Laser sensors ride on 19.05 mm aluminium tubes at both rear corners of a robot gripper. Each needs a mount that slides and turns on its tube and then stays put when somebody bumps it; 5 N m about the tube is enough.

The sensor is 18 mm thick and weighs up to 70 g. Two M4 × 25 screws go through it, 16 mm apart in the direction of the tube. Left and right corners are mirror images, so the sensor may have to be turned over, but I want a single part number. The sensor's body reaches 22 mm to one side of its screws and 18 mm to the other, and lies flat on the mount.

Six a gripper, 240 a year. Adjusting should take one screw.

One part number for both hands means that the screw holes must look the same when the sensor is turned over. They sit 8 mm either side of the mount's mid-plane, so one block serves left and right.

It is milled from 6061, 28 × 48 mm and 26 mm along the tube. The bore is 19.15 mm. On one side of it a 1.5 mm slit runs out to the end, and an M6 × 20 screw in a sunk seat closes it. At 6 N m the screw pulls 5 kN. With a friction of 0.15 that holds 2 × 0.15 × 5 kN × 9.5 mm = 14 N m, almost three times the need.

The M4 holes are on the other side of the bore, 17 mm from its axis, so they pass it with 5 mm of metal between. They are threaded 10.5 mm deep, and the screws use 7 mm of that.

The part in build123d (millimetres):

```python
"""Sensor mount."""

import math
from build123d import *

LEAD = 0.5  # lead-in chamfer
PLAY = 0.1  # on the diameter of a pilot or a clamp's bore
SLIT = 1.5
PITCH_OF = {4: 0.7, 5: 0.8, 6: 1.0, 8: 1.25, 10: 1.5, 12: 1.75, 16: 2.0}
CORE = {4: 3.3, 5: 4.2, 6: 5.0, 8: 6.8, 10: 8.5, 12: 10.2, 16: 14.0}
CLEAR = {4: 4.5, 5: 5.5, 6: 6.6, 8: 9.0, 10: 11.0, 12: 13.0}
SINK = {6: 11.0, 8: 14.0, 10: 19.0}
M4_THREAD = 10.5
ROD_D = 19.05
CORNER = 3
MOUNT_W, MOUNT_L, MOUNT_T, MOUNT_PINCH, MOUNT_SEAT, MOUNT_HOLES, MOUNT_PITCH = 28, 48, 26, 15, 9, -17, 16
DOWN = (Align.CENTER, Align.CENTER, Align.MAX)
X = Vector(1, 0, 0)
Z = Vector(0, 0, 1)
BOTH = (-1, 1)


def facing(origin, way):
    """A face at origin that looks along way."""
    return Location(Plane(origin, z_dir=way))


def hole(*steps, mouth=LEAD, point=False):
    """Sinks a hole of (diameter, depth) steps under the current locations, with a lead-in and the drill's point."""
    for d, depth in steps:
        Cylinder(d / 2, depth, align=DOWN, mode=Mode.SUBTRACT)
    if mouth:
        Cone(steps[0][0] / 2, steps[0][0] / 2 + mouth, mouth, align=DOWN, mode=Mode.SUBTRACT)
    if point:
        with Locations((0, 0, -depth)):
            Cone(0, d / 2, d / 2 / math.tan(math.radians(59)), align=DOWN, mode=Mode.SUBTRACT)


def tapped(size, depth):
    """A blind metric thread, drilled three pitches deeper."""
    hole((size, depth), (CORE[size], depth + 3 * PITCH_OF[size]), mouth=0.3, point=True)


def mount_outline():
    with BuildSketch() as outline:
        RectangleRounded(MOUNT_W, MOUNT_L, CORNER)
    return outline.sketch


with BuildPart() as mount:
    extrude(mount_outline(), MOUNT_T / 2, both=True)
    with Locations(*[facing((0, 0, side * MOUNT_T / 2), side * Z) for side in BOTH]):
        hole((ROD_D + PLAY, MOUNT_T / 2))
    with Locations(facing((MOUNT_W / 2, MOUNT_PINCH, 0), X)):
        hole((SINK[6], MOUNT_W / 2 - MOUNT_SEAT), (CLEAR[6], MOUNT_W / 2), (6, MOUNT_W), mouth=0)
    with Locations(*[facing((MOUNT_W / 2, MOUNT_HOLES, side * MOUNT_PITCH / 2), X) for side in BOTH]):
        tapped(4, M4_THREAD)
    with Locations((0, MOUNT_L / 4, 0)):
        Box(SLIT, MOUNT_L / 2, MOUNT_T, mode=Mode.SUBTRACT)

result = mount.part
```
